The last gear of a toy robot's walking drive turns at 59 rpm, a quarter of its pinion's speed, and passes its torque on through an overload clutch that slips at 70 mN m. The pinion has 10 teeth of module 0.5, 20°, shifted out by 0.3, and runs 12.45 mm from the gear's axis. The gear runs free on a 4 mm steel shaft. Taking the face toward the clutch as datum, the clutch hub presses six teeth into it: on radii of 3.2 to 5.2 mm, 2.4 mm wide at the root and 0.6 mm high, with flanks at 55° to the axis. From behind, a spring 5.4 mm across pushes with up to 15 N. Another wheel passes 4.2 mm behind the datum, and the gear backs off by 0.6 mm as it slips. Light grease, indoors; 100,000 a year.

A quarter of the speed from 10 teeth means 40 teeth. I shift them in by 0.3 to match the pinion, which keeps the centre distance near 12.5 mm. Acetal slides well on steel, and moulding gives teeth and clutch pockets in one shot.

The gear is 3 mm thick. Backing off by 0.6 mm, it still stays 0.6 mm clear of the wheel behind. At slip the teeth carry 70/10 = 7 N, or about 7/(3 × 0.5 × 0.35) = 13 MPa at the root, which acetal bears easily.

The six pockets copy the hub's teeth with 0.03 mm of play, so there is little lost motion when the robot reverses. At the back a 0.4 mm recess, 5.6 mm across, centres the spring. A ring-shaped groove 1 mm deep thins the web to 2 mm, which evens the shrinkage between rim and hub. The bore is 4.15 mm.

The part in FreeCAD (millimetres):

```python
"""Output gear. z = 0 is the back, where the spring pushes; the face toward the clutch, the brief's datum, lies at z = 3."""

import math
import FreeCAD as App
import Part
from FreeCAD import Vector

ORIGIN = Vector(0, 0, 0)
PLAY = 0.1  # a side, on moulded pivots and seats
MODULE, PRESSURE_ANGLE, SHIFT, BACKLASH = 0.5, 20, 0.3, 0.08
OUTPUT_N = 40
BORE_PLAY = 0.15
OUTPUT_T = 3
SHAFT_BODY_D = 4
CLUTCH_R, CLUTCH_TEETH, CLUTCH_W, CLUTCH_H, CLUTCH_FLANK = (3.2, 5.2), 6, 2.4, 0.6, 55  # the flanks' angle is to the axis
SPRING_D = 5.4
SPRING_SEAT = 0.4


def slope(degrees):
    return math.tan(math.radians(degrees))


def involute(angle):
    return math.tan(angle) - angle


def half_tooth(teeth, shift, radius):
    """Half the angle that a tooth takes up at this radius."""
    pressure, pitch_r = math.radians(PRESSURE_ANGLE), MODULE * teeth / 2
    thickness = MODULE * (math.pi / 2 + 2 * shift * math.tan(pressure)) - BACKLASH / 2
    return thickness / (2 * pitch_r) + involute(pressure) - involute(math.acos(min(pitch_r * math.cos(pressure) / radius, 1)))


def gear_face(teeth):
    """Involute teeth, the first on the x axis; wheels are shifted in."""
    shift, pitch_r = -SHIFT, MODULE * teeth / 2
    tip = pitch_r + MODULE * (1 + shift)
    root = pitch_r - MODULE * (1.25 - shift)
    start = max(root + 0.05, pitch_r * math.cos(math.radians(PRESSURE_ANGLE)))
    middle = (start + tip) / 2

    def at(r, way, tooth):
        angle = 2 * math.pi * tooth / teeth + way * half_tooth(teeth, shift, r)
        return Vector(r * math.cos(angle), r * math.sin(angle), 0)

    edges = []
    for k in range(teeth):
        edges.append(Part.Arc(at(root, -1, k), at(middle, -1, k), at(tip, -1, k)).toShape())
        edges.append(Part.LineSegment(at(tip, -1, k), at(tip, 1, k)).toShape())
        edges.append(Part.Arc(at(tip, 1, k), at(middle, 1, k), at(root, 1, k)).toShape())
        edges.append(Part.LineSegment(at(root, 1, k), at(root, -1, (k + 1) % teeth)).toShape())
    return Part.Face(Part.Wire(edges))


def bore(diameter, start, end):
    """A bore with a lead-in at its start."""
    r = diameter / 2
    hole = Part.makeCylinder(r, end - start + 2, Vector(0, 0, start - 1))
    lead_in = Part.makeCone(r + 0.2, r, 0.2, Vector(0, 0, start))
    return [hole, lead_in]


def clutch_teeth(level, play=0):
    """Face teeth that point down from a level."""
    top = CLUTCH_W / 2 + play
    bottom = top - (CLUTCH_H + play) * slope(CLUTCH_FLANK)
    start, end = CLUTCH_R[0] - 4 * play, CLUTCH_R[1] + 4 * play
    corners = [(-top, level + 0.2), (-top, level), (-bottom, level - CLUTCH_H - play), (bottom, level - CLUTCH_H - play), (top, level), (top, level + 0.2)]
    points = [Vector(start, y, z) for y, z in corners]
    tooth = Part.Face(Part.makePolygon(points + points[:1])).extrude(Vector(end - start, 0, 0))
    return [tooth.rotated(ORIGIN, Vector(0, 0, 1), 360 * k / CLUTCH_TEETH) for k in range(CLUTCH_TEETH)]


def make_output_gear():
    gear = gear_face(OUTPUT_N).extrude(Vector(0, 0, OUTPUT_T))
    below = Vector(0, 0, -1)
    groove = Part.makeCone(8, 7.9, OUTPUT_T - 1, below).cut(Part.makeCone(4.2, 4.3, OUTPUT_T - 1, below))
    spring_seat = Part.makeCylinder(SPRING_D / 2 + PLAY, SPRING_SEAT + 1, below)
    tools = [groove] + clutch_teeth(OUTPUT_T, 0.03) + [spring_seat]
    tools += bore(SHAFT_BODY_D + BORE_PLAY, SPRING_SEAT, OUTPUT_T)
    for tool in tools:
        gear = gear.cut(tool)
    return gear.removeSplitter()


result = make_output_gear()
Part.show(result)
```
